- Base for four finger loops on an upright metal bar; it comes off for washing.
- Datum: the bar's inner edge, x = 0, outward positive; z = 0 at the bottom of a notch in that edge.
- Bar: 30 mm wide and 2 mm thick. The notch is 2 mm deep and 92 mm high. The bar's top is free and narrower.
- Loops: 25 mm wide, sewn on the front. From index to little finger their middles lie at (x, z) = (9, 82), (15, 59.5), (13, 37) and (-4, 12); the last is tilted by 12 degrees.
- A wide band over the back of the hand is sewn on at the side toward the knuckles, with a 10 mm seam.
- Pull on the loops, away from the bar: 28 N in all, or 40 N on the little finger's alone.
- Against skin, and often damp. 60 a year.

It must grip the bar without fasteners, so I make it a sleeve of 1 mm woven elastic that stretches over the bar's top and closes into the notch. At 92 mm high it fills the notch, whose ends keep it from creeping up or down.

The program shows the sleeve as worn, with easy folds, and 67 mm round inside. Sewn to that size, it would not grip: the bar is 64 mm round and only 60 mm at the notch. It would hang loose and could slip out. So I cut the layer along the bar's back 13 mm shorter: the whole strip is 89 mm long, where the worn shape measures 102 mm, and its end is sewn at the same place on the front layer. The sleeve is then 54 mm round unstretched, gives 10 mm to pass the bar, and stays stretched by 6 mm in the notch. The elastic is cut so that it stretches round the bar. Where a loop's seam holds 25 mm of it stiff, the other 29 mm give the 10 mm; that is about a third, which woven elastic can do.

The front layer can't stop at the bar's edge. The little finger's loop reaches to about x = -18, and the band needs another 10 mm beside it. So the front runs on to x = -29 as a free flap. From there the cloth passes across the bar's front, round its outer edge and along its back. In the notch it comes forward again and is sewn to the back of the front layer, up to 7.5 mm beyond the bar. The pull of the loops then goes round the bar, not into glue.

One piece of cloth, cut and folded once, makes it. All seams can be sewn flat before it meets the bar.

CAD program (CadQuery, mm):

```python
"""Finger pad. An elastic sleeve, whose end is sewn to its own back; it is pulled over the bar's top into the waist. Origin on the bar's inner edge."""

from math import atan2, tan
import cadquery as cq

SHEET = 2
TAPE_T = 1
BAR_X0 = 40
BAR_W = 30
WAIST = 2  # notch in the bar's inner edge, in which the pad's sleeve sits
PAD_X0, PAD_Z0, PAD_Z1 = 11, 80, 172
PAD_LAP = 7.5

side = (SHEET + TAPE_T) / 2
lap = TAPE_T - side + 0.05
height = PAD_Z1 - PAD_Z0
inner, outer = side - TAPE_T / 2, side + TAPE_T / 2  # the tape's two faces, also its bend radii

# Corners of the slanted step from the back layer down to the lap
step_x0, step_x1 = WAIST - 0.6, WAIST - 3
mitre = TAPE_T / 2 * tan(atan2(side - lap, step_x0 - step_x1) / 2)
back_outer = (step_x0 - mitre, outer)
back_inner = (step_x0 + mitre, inner)
lap_top = (step_x1 - mitre, lap + TAPE_T / 2)
lap_bottom = (step_x1 + mitre, lap - TAPE_T / 2)

# As worn. The strip is cut 89 long, 13 shorter than this path, all of it off the back layer, so that the sleeve grips the bar
pad = (
    cq.Workplane("XY")
    .moveTo(PAD_X0 - BAR_X0, -outer)
    .lineTo(BAR_W, -outer)
    .threePointArc((BAR_W + outer, 0), (BAR_W, outer))
    .lineTo(*back_outer)
    .lineTo(*lap_top)
    .lineTo(-PAD_LAP, lap_top[1])
    .lineTo(-PAD_LAP, lap_bottom[1])
    .lineTo(*lap_bottom)
    .lineTo(*back_inner)
    .lineTo(BAR_W, inner)
    .threePointArc((BAR_W + inner, 0), (BAR_W, -inner))
    .lineTo(PAD_X0 - BAR_X0, -inner)
    .close()
    .extrude(height)
)
for (x, y), radius in [(back_outer, outer), (back_inner, inner), (lap_top, inner), (lap_bottom, outer)]:
    pad = pad.edges(cq.selectors.NearestToPointSelector((x, y, height / 2))).fillet(radius)

result = pad
```
